In a small press, a rocker lifts a die through this vertical member. Heights are from the axis of the 16 mm cross pin that joins the two, at the bottom of the stroke.

The rocker is 20 mm thick and 48 mm high, passes right through and tilts 10.9 degrees each way. The pin is 44 mm long, with a locking flat 14.5 mm from its middle. A fixed bush of 40 mm bore guides the member from 71.5 to 121.5 mm. The die's shim rests on it at 151.5 mm. The die has a 30 mm pilot, up to 4 mm long, and a central M8 screw that reaches 19.5 mm down.

Stroke: 23.1 mm. Force: 10 kN each time, 13.4 kN at worst, with up to 5.5 kN sideways along the rocker, from its tilt and from friction of up to 0.2 at the pin's block, which slides in it. Greased pin, 20 a year.

The bush asks for a round bar, so I turn it from quenched and tempered 42CrMo4, 0.06 mm under 40 mm, and 167.5 mm long.

A slot 20.4 mm wide, open below, makes a fork for the rocker. It ends 39 mm above the pin with rounded corners, which begin more than 2 mm above the tilted rocker. At the top of the stroke it is still 9 mm below the bush, so the guided length stays whole.

At 13.4 kN up and 5.5 kN sideways, together 14.5 kN, the pin presses on the two prongs with 14,500 / (2 × 9 × 16) = 50 MPa. Thrust and side force together give the prongs about 125 MPa.

The pin's hole is reamed 0.02 mm over size so that the pin draws out. An M4 set screw from below locks it on its flat. On top, a 30 mm seat 5 mm deep centres the die, with an M8 thread below it.

CAD program (build123d, mm):

```python
"""Plunger."""

import math
from build123d import *

UP = (0, 0, 1)
DOWN = (0, 0, -1)
REAR = (0, 1, 0)
CUT = Mode.SUBTRACT
PITCH_OF = {3: 0.5, 4: 0.7, 5: 0.8, 6: 1, 8: 1.25, 10: 1.5}
LEAD_IN = 0.5
RUNNING = 0.06
SLIP = 0.02
LINE_X = 53
TRACK_Z = 775
RAM_X = -85
THROW = 15
LINK_T = 20
SIDE_PLAY = 0.2
PIN_D = 16
FLAT_AT = 14.5
FORK_DEPTH = 39
STAND_X = -7
PIVOT_Z = 600
RAM_ARM, NEST_ARM = STAND_X - RAM_X, LINE_X - STAND_X
NEST_LIFT = 2 * THROW * NEST_ARM / RAM_ARM
PLUNGER_Z = PIVOT_Z - NEST_LIFT / 2
NEST_T = 34
PILOT_D = 30
PILOT_H = 4
PLUNGER_D = 40
SHIM_T = 1
PLUNGER_TOP = round(TRACK_Z - NEST_T - SHIM_T - PLUNGER_Z, 1)
HOLES = []  # the hole table of what has been built: place, way, sizes and finish of each hole


def pair(span, middle=0):
    return middle - span / 2, middle + span / 2


def facing(point, way, x_way=None):
    """A place whose z points along way."""
    return Location(Plane(origin=point, x_dir=x_way, z_dir=way))


def outline(corners):
    """A sketch through corners (u, v), or (u, v, radius) where they are rounded."""
    if sum(a[0] * b[1] - a[1] * b[0] for a, b in zip(corners, corners[1:] + corners[:1])) < 0:
        corners = corners[::-1]
    with BuildSketch() as sketch:
        Polygon(*[c[:2] for c in corners], align=None)
        for u, v, radius in (c for c in corners if len(c) > 2 and c[2]):
            fillet(sketch.vertices().sort_by_distance((u, v, 0))[0], radius)
    return sketch.sketch


def both_sides(half):
    return half + [(-c[0], *c[1:]) for c in half[::-1]]


def prism(shape, axis, span, mode=Mode.ADD):
    """Extrudes corners or a sketch over span: along z they are (x, y), along y (x, z), along x (y, z)."""
    lo, hi = sorted(span)
    plane = {"z": Plane.XY.offset(lo), "y": Plane.XZ.offset(-hi), "x": Plane.YZ.offset(lo)}[axis]
    extrude(plane * (outline(shape) if isinstance(shape, list) else shape), hi - lo, dir=plane.z_dir, mode=mode)


def spun(profile, place=Location(), mode=Mode.ADD):
    """Revolves corners (radius, z) about the z of place."""
    revolve(place * (Plane.XZ * outline(profile)), Axis.Z.located(place), mode=mode)


def stepped(*lands, edge=LEAD_IN):
    """The profile of a turned piece from its lands (diameter, from, to), with chamfered ends."""
    corners = [(d / 2, z) for d, *ends in lands for z in ends]
    (r0, z0), (r1, z1) = corners[0], corners[-1]
    return [(0, z0), (r0 - edge, z0), (r0, z0 + edge), *corners[1:-1], (r1, z1 - edge), (r1 - edge, z1), (0, z1)]


def hole(d, points, way, depth, blind=False, steps=(), mouth=0, tap=None, fit=False, flat=False):
    """Holes that run along way. steps: wider (diameter, depth); mouth: a 90 degree countersink; tap: (size, pitch, depth); fit: H7."""
    lands = sorted([*steps, *([(tap[0], tap[2])] if tap else []), (d, depth)], reverse=True)
    profile, z = [(0, 0)], 0
    for size, end in lands:
        if end > z:
            profile += [(mouth / 2, 0), (size / 2, (mouth - size) / 2)] if mouth and not z else [(size / 2, z)]
            profile.append((size / 2, z := end))
    profile.append((0, depth + d / 2 * math.tan(math.radians(20)) * (blind and not flat)))
    cutter = revolve(Plane.XZ * outline(profile), Axis.Z, mode=Mode.PRIVATE)
    with Locations(*[facing(p, way) for p in points]):
        add(cutter, mode=CUT)
    HOLES.extend(dict(at=tuple(p), way=tuple(way), d=d, depth=depth, blind=blind, steps=steps, mouth=mouth, tap=tap, fit=fit, flat=flat) for p in points)


def tapped(size, points, way, depth, blind=True, pitch=None, steps=()):
    """Blind threads are drilled three pitches deeper."""
    pitch = pitch or PITCH_OF[size]
    hole(round(size - pitch + 0.01, 1), points, way, depth + 3 * pitch * blind, blind, steps, tap=(size, pitch, depth))


def seat(d, points, way, depth, blind=False):
    """A reamed or bored seat with its lead-in."""
    hole(d, points, way, depth, blind, mouth=d + 2 * LEAD_IN, fit=True, flat=True)


FORK_GAP = LINK_T + 2 * SIDE_PLAY
PLUNGER = stepped((PLUNGER_D - RUNNING, -PIN_D, PLUNGER_TOP), edge=1)


def fork_slot(pin_z, width):
    """The rocker's room in the plunger."""
    prism(both_sides([(FORK_GAP / 2, pin_z - PIN_D - 1), (FORK_GAP / 2, pin_z + FORK_DEPTH, 8.5)]), "x", pair(width), CUT)


with BuildPart() as part:
    spun(PLUNGER)
    tapped(8, [(0, 0, PLUNGER_TOP)], DOWN, 22)
    seat(PILOT_D, [(0, 0, PLUNGER_TOP)], DOWN, PILOT_H + 1, blind=True)
    fork_slot(0, PLUNGER_D)
    hole(PIN_D + SLIP, [(0, -PLUNGER_D / 2, 0)], REAR, PLUNGER_D, fit=True)
    tapped(4, [(0, -FLAT_AT, -PIN_D)], UP, PIN_D / 2 + 1, blind=False)

result = part.part
```
